- Feeds the switching peaks of a logic chip from right beside it, or filters a switch's bounce: 100 nF at 12 V.
- Lies across the end of the chip, flat on the card. Datum: midway between its two 0.8 mm holes, which are 7.62 mm apart like the chip's rows.
- The chip's end face is 1.8 mm from the line through the holes. On the other side, a second one may lie 3 mm away, axis to axis.
- Leads must run straight for 1 mm before they bend, and bend with a 0.8 mm radius.
- Card 1.6 mm thick; up to 2 mm of lead may show below.
- 4,000 a year, inserted by hand.

The two gaps set the thickness. The chip allows a radius below 1.8 mm and the second capacitor one below 1.5 mm. A diameter of 2.5 mm leaves 0.55 mm and 0.5 mm.

The leads set the length: 7.62 − 2 x (0.8 + 1) = 4.02 mm at most. The body is 3.8 mm long, so 1.1 mm of each lead stays straight.

Ceramic gives 100 nF in that volume, and an axial part can lie low where a standing one would take up height. It is a bought part, a fired ceramic element in a coat with 0.4 mm rounded ends. The 0.5 mm wires leave on the axis, turn down into the holes and end 1.3 mm under the card.

CAD program (build123d, mm):

```python
"""Bypass capacitor."""

from build123d import *

BOARD_T = 1.6
GRID = 2.54
LEAD_D, LEAD_HOLE = 0.5, 0.8
LEAD_OUT = 1.3  # trimmed leads under the board
LEAD_END = -BOARD_T - LEAD_OUT  # every part is drawn with the board's top at z = 0
DIP_ROWS = 3 * GRID
AXIAL_BEND = 0.8
AXIAL_END = 0.4
BYPASS_L = 3.8
BYPASS_D = 2.5
SHORT_AXIAL = [(-DIP_ROWS / 2, 0), (DIP_ROWS / 2, 0)], LEAD_HOLE


def leg_places(package):
    """A leg stands in each hole, turned toward its body."""
    return [Location((u, v, 0), 180 if u < 0 else 0) for u, v in package[0]]


def make_axial_body(length, diameter):
    with BuildPart() as body:
        with Locations((0, 0, diameter / 2)):
            Cylinder(diameter / 2, length, rotation=(0, 90, 0))
        fillet(body.edges().filter_by(GeomType.CIRCLE), AXIAL_END)
    return body.part


def make_axial_leg(length, diameter, span, wire=LEAD_D):
    with BuildPart() as leg:
        with BuildLine(Plane.XZ):
            FilletPolyline((0, LEAD_END), (0, diameter / 2), ((length - span) / 2, diameter / 2), radius=AXIAL_BEND)
        with BuildSketch(Plane.XY.offset(LEAD_END)):
            Circle(wire / 2)
        sweep()
    return leg.part


body, leg = make_axial_body(BYPASS_L, BYPASS_D), make_axial_leg(BYPASS_L, BYPASS_D, DIP_ROWS)
with BuildPart() as capacitor:
    add(body)
    with Locations(leg_places(SHORT_AXIAL)):
        add(leg)

result = capacitor.part
```
